A cover for the gear motors and control board of a drone's dispenser, 60 a year. It keeps off dew and falling dirt, and lifts off for service.

Datum: the deck's top, x right and y rear from the cover's middle.
- Four 2.9 mm tapping screws come up through the deck at (−45, ±51) and (45, ±34).
- The board, 70 × 94 mm, is centred at x = −8.5, its top at 30.6 mm. Motors lie beneath it.
- A 4 mm harness enters from the rear at x = −28.5 through an M12 gland, whose nut is 17 mm across flats and 5 mm thick. A slack loop lies above the board, its centre line at 44 mm.
- Crossbars run along the front and the rear, inner faces at y = ±59. A moving link passes at x = −51.2. Tie rods cross 115 mm up.

The hood is an open box, 99 × 112 mm and 49 mm high. At the front and rear it keeps 3 mm to each crossbar, and on the left 1.7 mm to the moving link.

The harness sets the height. Its loop reaches 46 mm, and 47.5 mm is free inside. The gland sits 37 mm up, so its nut clears the roof and lies behind the board's edge, not over it.

Walls of 1.5 mm are enough for a cover that carries nothing. Printed in nylon powder it needs no tool, which sixty a year wouldn't repay, and the bosses come with it. These are 8 mm thick and 12 mm high with 2.4 mm pilot holes, and the screws enter from below, so the top has no hole for water.

Only the rear wall is pierced, by a 12.2 mm hole for the gland. Top edges are rounded to 3 mm, upright corners to 5 mm. The hood lifts well clear below the tie rods and then comes out to the rear.

The model, in CadQuery:

```python
"""Drive hood."""

import cadquery as cq

PILOT_HOLE = 2.4  # for 2.9 tapping screws in nylon
BASE_FROM = -79
BASE_Y = 56
HOOD_TO, HOOD_H, HOOD_WALL = 20, 49, 1.5
HOOD_SCREWS = [(BASE_FROM + 4.5, -51), (BASE_FROM + 4.5, 51), (HOOD_TO - 4.5, -34), (HOOD_TO - 4.5, 34)]
GLAND_X, GLAND_Z, GLAND_HOLE = -58, 37, 12.2  # M12 cable gland in the hood's rear wall
HOOD_X = (BASE_FROM + HOOD_TO) / 2

screws = [(x - HOOD_X, y) for x, y in HOOD_SCREWS]

hood = (
    cq.Workplane("XY")
    .box(HOOD_TO - BASE_FROM, 2 * BASE_Y, HOOD_H, centered=(True, True, False))
    .edges("|Z")
    .fillet(5)
    .faces(">Z")
    .edges()
    .fillet(3)
    .faces("<Z")
    .shell(-HOOD_WALL)
)
hood = hood.union(cq.Workplane("XY").pushPoints(screws).circle(4).extrude(12))
hood = hood.cut(cq.Workplane("XY").pushPoints(screws).circle(PILOT_HOLE / 2).extrude(12))
hood = hood.cut(
    cq.Workplane("XZ", origin=(GLAND_X - HOOD_X, BASE_Y, GLAND_Z))
    .circle(GLAND_HOLE / 2)
    .extrude(HOOD_WALL)
)

result = hood
```
